Three phase leads, each 2.2 mm over the insulation, leave a motor's winding through a window in the aluminium housing's top, where the edges could chafe them and a tug could reach their soldered ends. The window is a round-ended slot, 28 x 11 mm, in a wall 6.5 mm thick at its thinnest; from the slot's middle the leads stand at -8.5, 0 and 8.5 mm along it and 1.3 mm to the rear. The air there is at up to 130 °C, the fitter works by hand from above, and 4,000 are needed a year.

Heat from the winding and a fit by hand both point to silicone, pressed in a mould.

The plug is 28.4 x 11.4 mm, so it is squeezed by 0.2 mm all round and stays in the window by itself while the glue under its lip cures. It goes 5 mm deep, inside the 6.5 mm wall, and its lower edge has a 0.8 mm chamfer to start it. A lip on top, 1 mm thick and 1.5 mm wide, stops it at the right depth.

The three holes are 2.2 mm, the leads' own size. They keep the leads in place, but alone they don't keep a tug from the solder. Even if one hole took the whole 0.4 mm of squeeze over its 8.5 mm pitch, silicone of 2.5 MPa would press with 0.12 MPa, or over the plug's 5 mm with 1.3 N on each side of the lead, which slips at about 0.8 N with a friction of 0.3. So each lead gets a collar of heat-proof lacing cord, at least 4 mm across and at most 3 mm long, that stops against the plug's underside. The window is too narrow to tie it there, so it is knotted tight on the bench before the lead is soldered, with its upper end 10 mm from the end of the insulation. Straight from the solder to the plug is 8.6 mm, which leaves the lead 1.4 mm of slack for the soft plug to give under a tug. The lip is stuck to the housing with neutral-cure silicone, since a tug on the collars could lift a plug that is held by its squeeze alone.

From each hole a slit of 1.2 mm runs out to the rear edge. The fitter lays the leads in from the side instead of threading them, and each lead, being wider than its slit, stays in its hole.

The part in CadQuery (millimetres):

```python
"""Lead grommet. Plugs the housing's window and keeps the leads off its edges; they are laid in through its slits. Collars of lacing cord on the leads, under the plug, take their pull, and the lip is glued down. z = 0 is the housing's top face, on which the lip rests; the rear is toward -y."""

import cadquery as cq

SHEET_T, SHEETS = 0.35, 100
CORE_AT, CORE_L = 32, SHEETS * SHEET_T
INSULATOR_H = 12
RING_AT = CORE_AT + CORE_L + INSULATOR_H
PHASE_PAD_R = 76.5
WINDOW_W = 28
WINDOW_L = 11
WINDOW_AT = 76.5
PIN_PITCH = 8.5
PHASE_WIRE = 2.2
PHASE_LEAD_AT = RING_AT - 1.2
GROMMET_L, GROMMET_LIP, GROMMET_T, GROMMET_GRIP, GROMMET_SLIT = 5, 1.5, 1, 0.4, 1.2
PHASE_PADS = [(k * PIN_PITCH, PHASE_PAD_R) for k in (-1, 0, 1)]

leads = [(x, WINDOW_AT - PHASE_LEAD_AT) for x, _ in PHASE_PADS]

grommet = (
    cq.Workplane("XY")
    .slot2D(WINDOW_W + 2 * GROMMET_LIP, WINDOW_L + 2 * GROMMET_LIP)
    .extrude(GROMMET_T)
    .faces("<Z")
    .workplane(origin=(0, 0, 0))
    .slot2D(WINDOW_W + GROMMET_GRIP, WINDOW_L + GROMMET_GRIP)
    .extrude(GROMMET_L)
    .faces("<Z")
    .edges()
    .chamfer(0.8)
)
grommet = (
    grommet.faces(">Z")
    .workplane(origin=(0, 0, 0))
    .pushPoints(leads)
    .hole(PHASE_WIRE)
)
slits = (
    cq.Workplane("XY")
    .pushPoints([(x, y - WINDOW_L / 2) for x, y in leads])
    .box(GROMMET_SLIT, WINDOW_L, 2 * GROMMET_L)
)

result = grommet.cut(slits)
```
